The frame under a flight simulator travels in modules, and a diagonal spar on each side is cut where two modules meet. The spar is a 200 × 200 × 8 mm steel box section that arrives at 26.4 degrees to the square of the joint plane. We need the end piece for the middle module's half of the spar. A matching end piece on the other module will copy its outline and hole positions. Allow for one leg's full thrust, 145 kN, along the spar in either direction. One fitter closes the joint on site, working only from the other module's side, and it must open again for a later move. There are two such joints in a machine, 24 a year.

Because the fitter reaches only one side, the threads belong in this half and no nuts are needed. It is a flat plate of S355, laser cut, drilled and tapped, and welded across the spar's end.

Cut at 26.4 degrees, the 200 mm spar is 223 mm wide. Both plates are centred where the spar's axis crosses the joint plane, but the weld lies 20 mm behind it, where the slanting spar sits 20 × tan 26.4° = 10 mm to one side. A plate 250 mm wide would leave only 3 mm for the weld on that side and 23 mm on the other, and 3 mm is too little for a sound fillet on an 8 mm wall. So the plate is 270 mm wide, and its mate with it, which leaves 13 mm on the narrow side. Its height of 330 mm leaves 65 mm above and below the spar for screws.

Four M20 threads lie at ±70 and ±132 mm from the centre, 32 mm beyond the spar's faces. The pull square to the plate is 145 × cos 26.4° = 130 kN, or 32.5 kN a screw. Over that 32 mm lever it bends a 135 mm strip of the 20 mm plate to about 116 MPa, well within S355. The same 20 mm gives the thread one full diameter of engagement.

CAD program (build123d, mm):

```python
"""Tapped spar splice."""

import math
from build123d import *

def tan(degrees):
    return math.tan(math.radians(degrees))


def corners(x, y):
    return [(x, y), (-x, y), (-x, -y), (x, -y)]


COARSE = {4: 0.7, 5: 0.8, 6: 1, 8: 1.25, 10: 1.5, 12: 1.75, 16: 2, 20: 2.5, 24: 3}
DRILL_POINT = 118
SPLICE_T = 20
SPLICE_SCREWS = [(-132, 35), (-132, 165), (132, 165), *[(s * 78, z) for s in (-1, 1) for z in (235, 545)]]
SPAR_SPLICE, SPAR_SCREWS = corners(135, 165), corners(70, 132)  # wide enough for the slanting spar's weld, which lies 10 off centre
Z = Vector(0, 0, 1)


def hole(at, along, d, depth, **more):
    return {"at": tuple(at), "along": tuple(along), "d": d, "depth": depth, **more}


def tapped(at, along, size, deep, pitch=None):
    """A thread, with its core hole drilled three pitches further."""
    pitch = pitch or COARSE[size]
    return hole(at, along, round(size - pitch + 0.01, 1), deep + 3 * pitch, tap=size, tap_depth=deep, pitch=pitch)


def tapped_through(spots, t, size):
    return [tapped((x, y, t), -Z, size, t + 2 * COARSE[size]) for x, y in spots]


def drill(holes):
    """Cuts a table of holes from the part in hand: each with its drill's point, a thread at its major diameter."""
    cutters = []
    for h in holes:
        r, plane = h["d"] / 2, Plane(h["at"], z_dir=h["along"])
        wide, deep = h.get("tap") or h.get("ream"), h.get("tap_depth", h["depth"] - 0.5)
        mouth = [(wide / 2, 0), (wide / 2, deep), (r, deep)] if wide else [(r, 0)]
        if "countersink" in h:
            mouth = [(h["countersink"] / 2, 0), (r, h["countersink"] / 2 - r)]
        outline = [(0, 0), *mouth, (r, h["depth"]), (0, h["depth"] + r / tan(h.get("angle", DRILL_POINT) / 2))]
        cutters.append(plane * Solid.revolve(Face(Wire.make_polygon([(a, 0, b) for a, b in outline])), 360, Axis.Z))
    for cutter in cutters:
        add(cutter, mode=Mode.SUBTRACT)


SPLICE_HOLES, SPAR_SPLICE_HOLES = [tapped_through(spots, SPLICE_T, 20) for spots in (SPLICE_SCREWS, SPAR_SCREWS)]
outline = SPAR_SPLICE
t = SPLICE_T
bores = ()
holes = SPAR_SPLICE_HOLES

with BuildPart() as sheet:
    with BuildSketch():
        Polygon(*outline, align=None)
        for x, y, d in bores:
            with Locations((x, y)):
                Circle(d / 2, mode=Mode.SUBTRACT)
    extrude(amount=t, dir=Z)
    drill(holes)

result = sheet.part
```
